The plinth under a floor-standing cabinet is open at front and rear so that lifting forks, cables and floor anchors can be reached, and a cover is wanted that closes each opening and comes off with two screws. Seen from the middle of the opening, the plinth's flat corner faces begin at x ±284 mm and have M6 threads at x ±296, half way up; floor and frame are 120 mm apart, and the frame above projects 10 mm beyond the corner faces, which the cover and its screw heads should not exceed. It carries only itself, but gets kicked and hosed down. Volume: 600 a year.

A cover that is often removed should be light, stiff and easy to line up. I use 2 mm DC01 steel, laser-cut, folded and powder-coated. With a screw head of 4.6 mm it stands out 6.6 mm, inside the 10 allowed.

It is 616 mm long, so each end laps its corner face by 24 mm, and 118 mm high, which leaves 1 mm to the floor and to the frame. The ends stay flat to lie on the corner faces.

Between them the upper and lower edges fold back by 20 mm. These flanges stiffen the long panel against kicks. They are 564 mm long in an opening of 568, so they enter with 2 mm to spare on each side.

The screw holes are slots of 8.5 x 6.5 mm, lying flat. An M6 screw can shift 1.25 mm either way in them, which takes up the spacing error between two separately bolted plinth sides.

The part in CadQuery (millimetres):

```python
"""Plinth trim."""

import cadquery as cq

PLINTH_W = 786
PLINTH_H = 120
PLINTH_CORNER = 85
TRIM_T, TRIM_LAP, TRIM_FLANGE = 2, 24, 20
TRIM_SCREW_IN = PLINTH_CORNER + TRIM_LAP / 2  # the trims come off for forks, anchors and cables
RELIEF = 0.5  # corner notches reach past the bend zone
CLEAR = 6.5


def flat(size, t):
    """What is left of an outside size between two bends and their reliefs."""
    return size - 4 * t - 2 * RELIEF


length, height = PLINTH_W - 2 * PLINTH_CORNER, PLINTH_H - 2
channel_length = length - 2 * (TRIM_LAP + TRIM_T)

# U channel, bent at an inside radius of one thickness
inside = (
    cq.Workplane("XY", origin=(0, TRIM_T, 0))
    .box(channel_length, TRIM_FLANGE - TRIM_T, height - 2 * TRIM_T, centered=(True, False, True))
    .edges("|X and <Y")
    .fillet(TRIM_T)
)
channel = (
    cq.Workplane("XY")
    .box(channel_length, TRIM_FLANGE, height, centered=(True, False, True))
    .edges("|X and <Y")
    .fillet(2 * TRIM_T)
    .cut(inside)
)

web = cq.Workplane("XZ").rect(length, flat(height, TRIM_T)).extrude(-TRIM_T)
ends = (
    cq.Workplane("XZ")
    .rarray(length - TRIM_LAP, 1, 2, 1)
    .rect(TRIM_LAP, height)
    .extrude(-TRIM_T)
)
screw_slots = (
    cq.Workplane("XZ")
    .rarray(PLINTH_W - 2 * TRIM_SCREW_IN, 1, 2, 1)
    .slot2D(CLEAR + 2, CLEAR)
    .extrude(-TRIM_T)
)

trim = channel.union(web).union(ends).cut(screw_slots)  # its flat ends lie on the corner faces

result = trim
```
